Design the piece that connects a single-cylinder pusher engine to its rubber mounts.
- Datum: the crankshaft's axis.
- Engine side: four posts, 13 mm in diameter, on a 72 mm square, each with an M5 thread 14 mm deep.
- Mount side: four rubber isolators, 25 mm in diameter, on a 100 mm square, each with an M6 thread 10 mm deep. Both squares are parallel and centred on the axis.
- The firewall is 20 mm ahead of the isolators' rear faces.
- Loads: engine and propeller weigh 3.9 kg, with their centre about 120 mm behind the plate, at 3 g; thrust of 160 N; torque peaks of 8 N m. The engine fires unevenly and shakes all the time.
- Heat, oil mist and rain.
- 100 a year.

Both bolt squares lie on the same diagonals, so the shape follows: a round hub of 92 mm with four arms 24 mm wide, out to the isolators. It is laser cut from aluminium plate, drilled and anodised against weather.

The worst isolator carries about 113 N: 73 N from the engine's overhang at 3 g and 40 N from thrust. Its lever to the engine's screw is 19.8 mm. Across the arm at that screw's hole, 18.5 mm of width remain, and the stress is about 12 MPa. That is low enough for endless vibration.

Strength doesn't set the thickness of 7.94 mm; the screws do. With it, 16 mm screws reach 8 mm into both the posts and the isolators. A 60 mm hole in the hub saves 61 g, and fillets of 8 mm ease the corners between the arms.

The part in FreeCAD (millimetres):

```python
"""Engine plate. Four-armed plate between the isolators and the engine's posts."""

import math
import FreeCAD as App
import Part
from FreeCAD import Vector

ISOLATOR_PITCH = 100
ENGINE_PLATE_T = 7.94
ENGINE_PITCH = 72
Z = Vector(0, 0, 1)


def corners(a, b):
    return [(i * a / 2, j * b / 2) for j in (-1, 1) for i in (-1, 1)]


def holes(d, spots, z0, z1):
    """A pattern of holes along z."""
    return [Part.makeCylinder(d / 2, z1 - z0, Vector(x, y, z0)) for x, y in spots]


def slot(length, width):
    x, r = length / 2, width / 2
    a, b, c, d = Vector(-x, -r, 0), Vector(x, -r, 0), Vector(x, r, 0), Vector(-x, r, 0)
    edges = [
        Part.LineSegment(a, b).toShape(),
        Part.Arc(b, Vector(x + r, 0, 0), c).toShape(),
        Part.LineSegment(c, d).toShape(),
        Part.Arc(d, Vector(-x - r, 0, 0), a).toShape(),
    ]
    return Part.Face(Part.Wire(edges))


def engine_plate_body():
    # The cylinder's seam lies inside an arm
    disc = Part.makeCylinder(46, ENGINE_PLATE_T).rotated(Vector(0, 0, 0), Z, 45)
    arm = slot(ISOLATOR_PITCH * math.sqrt(2), 24).extrude(Vector(0, 0, ENGINE_PLATE_T))
    arms = [arm.rotated(Vector(0, 0, 0), Z, angle) for angle in (45, -45)]
    body = disc.multiFuse(arms).removeSplitter().Solids[0]
    inner = [
        e for e in body.Edges
        if e.BoundBox.ZLength > ENGINE_PLATE_T / 2
        and abs(math.hypot(e.CenterOfMass.x, e.CenterOfMass.y) - 46) < 0.1
    ]
    return body.makeFillet(8, inner)


plate = engine_plate_body()
plate = plate.cut(
    holes(60, [(0, 0)], 0, ENGINE_PLATE_T)
    + holes(6.6, corners(ISOLATOR_PITCH, ISOLATOR_PITCH), 0, ENGINE_PLATE_T)
    + holes(5.5, corners(ENGINE_PITCH, ENGINE_PITCH), 0, ENGINE_PLATE_T)
)

result = plate
Part.show(result)
```
